- Carries the thrust bearing of one of four lead screws under a lifting platform.
- Datum: underside of a 10 mm aluminium plate, on the screw's axis; z up.
- Plate: a 42 H7 recess 4.3 deep, and four M5 threads on a 51 circle.
- Bearing pair: 15 x 32 x 18, with its top at z = +4.
- A rotating spacer, 22 in diameter, leaves the bearing downward.
- Below turns a belt pulley: its hub, 33 in diameter, reaches up to z = -19, and its flange, 51 in diameter, to z = -23.
- Load: 2.3 kN downward from the screw at the drive's peak, and some belt pull sideways.
- The screw must stand square to the plate.
- Warm, dusty air; 800 a year.

The screw pushes its bearing down, away from the plate, so the housing is a cup that hangs from four M5 screws. A 3 mm floor under the outer ring takes the thrust: 2,300 / (π x 32 x 3) = 8 MPa in shear. Aluminium 6061 is ample for that and quick to turn.

A spigot 4 high fits the plate's recess and centres the cup. Spigot, flange face and 32 mm bearing seat are turned in one holding, so the screw stands as square as the plate's face.

The body is 62 in diameter and reaches 17 below the plate. The M5 heads then end 1 mm above the pulley's flange, so a deeper body would soon touch it. The 27 mm hole in the floor clears the spacer by 2.5 all round and still leaves a ledge for the outer ring. The screw holes are drilled in a jig.

The model, in CadQuery:

```python
"""Bearing housing."""

import cadquery as cq

HOUSING_D, HOUSING_H, HOUSING_SPIGOT, HOUSING_PILOT, HOUSING_PCD = 62, 17, 4, 42, 51
THRUST_OD = 32
THRUST_B = 18
CLEAR = {3: 3.4, 4: 4.5, 5: 5.5, 6: 6.6, 8: 9, 10: 11}


def make_bearing_housing():
    r, pilot, seat, floor = HOUSING_D / 2, (HOUSING_PILOT - 0.04) / 2, THRUST_OD / 2, HOUSING_SPIGOT - THRUST_B
    housing = (
        cq.Workplane("XZ")
        .polyline([(13.5, -HOUSING_H), (r - 0.5, -HOUSING_H), (r, 0.5 - HOUSING_H), (r, 0), (pilot, 0), (pilot, HOUSING_SPIGOT - 0.7), (pilot - 0.7, HOUSING_SPIGOT),
                   (seat + 0.7, HOUSING_SPIGOT), (seat, HOUSING_SPIGOT - 0.7), (seat, floor), (13.5, floor)])
        .close()
        .revolve(360, (0, 0, 0), (0, 1, 0))
    )
    holes = (
        cq.Workplane("XY")
        .polarArray(HOUSING_PCD / 2, 0, 360, 4)
        .circle(CLEAR[5] / 2)
        .extrude(-HOUSING_H)
    )
    return housing.cut(holes)


result = make_bearing_housing()
```
